- The driven one of two parallel forearm bars on a desk robot arm.
- Datum: elbow axis, positive towards the wrist.
- At 0 and at 80 mm the bar turns on M3 screws that its neighbours hold.
- A push rod drives it through a lever that must be 36 mm long, opposite the wrist and in line with it. The rod turns on an M3 screw held by this bar.
- At 50.5 mm a 3 mm cross tie enters from one face, with a sprung tab 5.4 mm long that needs a slot of 5.3 mm.
- The drive can stall at 0.18 N m about the elbow.
- The bar moves between two other pieces 3.4 mm apart.
- Indoor use, 1,000 a year.

Lever and forearm are one straight bar, pivoted in between, so no joint is needed to pass the torque from tail to wrist. It is laser-cut from 3 mm acrylic, which leaves 0.2 mm on each side in the 3.4 mm space.

Bending peaks at the elbow, so the bar is widest there, 10 mm, and tapers to 8 mm at both ends. With the 3.15 mm pivot hole taken out, the stall torque gives 180 / 48.4 = 3.7 MPa.

Elbow and wrist holes are drilled to 3.15 mm, as the bar turns on those screws. The hole at -36 mm is tapped M3, as the bar holds that one. The tie's slot is 5.3 x 3.3 mm on the centreline, with 2.7 mm of material left above and below it.

The part in build123d (millimetres):

```python
"""Left forearm."""

import math
from build123d import *

T = 3  # black extruded acrylic
PLAY = 0.3  # of the tie's thickness in its slot; lengthwise its sprung tab, 5.4 long, has none
SLOT = T + PLAY
PIVOT = 3.15
TAPPED = 3
ARM = 80  # elbow to wrist
CRANK = 36
ROD_R = 4
FOREARM_R = 5
TAB_L = 5
TIE_AT = 50.5


def polar(length, angle, start=(0, 0)):
    return (start[0] + length * math.cos(math.radians(angle)), start[1] + length * math.sin(math.radians(angle)))


def holes(d, *places):
    with BuildSketch() as sketch:
        with Locations(*places):
            Circle(d / 2)
    return sketch.sketch


def link(x0, r0, x1, r1):
    """Two round ends on the x axis and the tangents between them."""
    turn = math.degrees(math.acos((r0 - r1) / (x1 - x0)))
    a, b, c, d = polar(r0, turn, (x0, 0)), polar(r0, -turn, (x0, 0)), polar(r1, -turn, (x1, 0)), polar(r1, turn, (x1, 0))
    with BuildSketch() as sketch:
        with BuildLine():
            ThreePointArc(a, (x0 - r0, 0), b)
            Line(b, c)
            ThreePointArc(c, (x1 + r1, 0), d)
            Line(d, a)
        make_face()
    return sketch.sketch


def tab_slots(*places):
    with BuildSketch() as sketch:
        with Locations(*[(x, 0) for x in places]):
            Rectangle(TAB_L + PLAY, SLOT)
    return sketch.sketch


with BuildPart() as bar:
    with BuildSketch():
        add(link(0, FOREARM_R, ARM, ROD_R))
        add(link(-CRANK, ROD_R, 0, FOREARM_R))
        add(tab_slots(TIE_AT), mode=Mode.SUBTRACT)
        add(holes(PIVOT, (0, 0), (ARM, 0)), mode=Mode.SUBTRACT)
        add(holes(TAPPED, (-CRANK, 0)), mode=Mode.SUBTRACT)
    extrude(amount=T)

result = bar.part
```
